Circuit boards sit in a cast-iron box at the foot of a robot, in a hall full of paper dust. A flat steel cover, 5 mm thick, closes the box from above. What is wanted is the seal between the two.

Measured from the centre of the opening, X across and Y along:

- opening in the casting: 170 x 320 mm, corner radii 20 mm;
- cover: 216 x 366 mm, corner radii 14 mm, on a machined rim slightly larger than that;
- six M6 screws at (±97, ±172) and (±97, 0);
- distance between rim and cover when closed: 2 mm.

It keeps out dust and the odd splash; there is no pressure and no oil. The cover is opened for service, so the seal must recover and be used again. Build rate: 1,000 a year.

The screws stand up to 194 mm apart, and a flat cover bows between them if the seal pushes back hard. Soft foam seals dust and splashes with little force, where solid rubber would need closer screws. At 3 mm thick it is squeezed by a third in the 2 mm gap, which takes up the bow and lets it spring back after service.

Foam alone can't hold that gap. An M6 screw tightened to 5 N m pulls with about 4 kN, or 1 MPa on its sixth of the foam, which would crush soft foam nearly flat, so that it wouldn't recover. So each screw passes through a steel spacer 2 mm thick and 10 mm across, on which the cover comes to rest. With a 6.6 mm bore the spacer bears the 4 kN at 90 MPa, which mild steel stands easily. The six spacers are bought parts, and are laid in the seal's holes before the cover goes on.

It is one closed frame. The outer edge matches the cover, 216 x 366 mm, and the inner edge matches the opening, 170 x 320 mm, so the band is 23 mm wide. The six screw holes are 10.5 mm, to clear the spacers. On the straight sides they leave 6.75 mm of foam toward the boards and 5.75 mm outside, so each screw passes through the seal without opening a path inward.

Outline, opening and holes are cut from sheet in one stroke of a steel-rule die. A frame made of strips would have joints at the corners, just where dust gets in.

The model, in CadQuery:

```python
"""Hatch gasket, drawn unsqueezed. The origin is on the robot's upright axis, so the centre of the opening lies at X = -505, Y = 0; Z is up from the rim."""

import cadquery as cq

FOAM_THICK = 3  # under the covers of the connection box
SPACER_HOLE = 10.5  # round each screw stands a steel spacer, 10 across and as thick as the gap
HATCH_AT = (-505, 0)
HATCH_LONG = 170
HATCH_WIDE = 320

plane = cq.Workplane("XY", origin=(*HATCH_AT, 0))

outer = (
    plane.rect(HATCH_LONG + 46, HATCH_WIDE + 46)
    .extrude(FOAM_THICK)
    .edges("|Z")
    .fillet(14)
)
inner = (
    plane.rect(HATCH_LONG, HATCH_WIDE)
    .extrude(FOAM_THICK)
    .edges("|Z")
    .fillet(20)
)
holes = plane.rarray(194, 344 / 2, 2, 3).circle(SPACER_HOLE / 2).extrude(FOAM_THICK)

result = outer.cut(inner).cut(holes)
```
